- For pulling open a guard door, 1052 mm wide, with a gloved hand.
- Sits upright on the outer face of the door's free edge bar, a 40 x 40 mm aluminium profile. Datum: the middle line of that face.
- Beside the free edge stands a fixed post, 40 mm proud of the door's outer face; its near side is 24 mm from the datum. Gloved fingers must clear it as the door shuts.
- The profile has a slot 8 wide and 12.5 deep along the middle of each face, and can be drilled through from the back anywhere along it.
- Two magnetic catches hold the door with 30 N each; somebody may haul on the handle with 300 N in any direction.
- Indoors, oily hands.
- One per cell, 20 a year.

A bow bent from one 18 mm aluminium rod has no joints to work loose and needs no casting tool for 20 pieces. Its round feet span the 8 mm slot and bear on 5 mm of profile at each side.

The feet are 200 mm apart. Bends of 27 mm radius, made before the alloy is hardened, leave 146 mm of straight grip, enough for a gloved hand, and the bar's inner side stands 63 mm off the door. The bar passes the post's corner with just over 30 mm to spare, room for gloved fingers.

Each foot is tapped M6, 14 deep. An M6 x 40 screw from the back, with its head on the slot's floor, passes 27.5 mm of profile and enters the foot by 12.5 mm, so nothing shows outside.

For a sideways pull of 300 N, each leg carries 150 x 72 = 10,800 N mm. At the drilled foot that is 19 MPa, far below what the alloy bears. A black coat finishes it.

The model, in OpenSCAD:

```openscad
// Straight handle.

$fn = 96;

HANDLE_D = 18;
HANDLE_SPAN = 200;
HANDLE_OUT = 72;
HANDLE_R = 27;
HANDLE_THREAD = 14;
THREAD_D = 6;
eps = 0.01;

// Half of the bow's bends and legs: one foot on z = 0 and the elbow above it.
module leg() {
    translate([0, HANDLE_SPAN / 2, 0])
        cylinder(d = HANDLE_D, h = HANDLE_OUT - HANDLE_R + eps);
    translate([0, HANDLE_SPAN / 2 - HANDLE_R, HANDLE_OUT - HANDLE_R])
        rotate([90, 0, 90])
            rotate_extrude(angle = 90)
                translate([HANDLE_R, 0])
                    circle(d = HANDLE_D);
}

module grip() {
    translate([0, 0, HANDLE_OUT])
        rotate([90, 0, 0])
            cylinder(d = HANDLE_D, h = HANDLE_SPAN - 2 * HANDLE_R + 2 * eps, center = true);
}

difference() {
    union() {
        for (a = [0, 180])
            rotate([0, 0, a])
                leg();
        grip();
    }
    for (side = [-1, 1])
        translate([0, side * HANDLE_SPAN / 2, -eps])
            cylinder(d = THREAD_D, h = HANDLE_THREAD + eps);
}
```
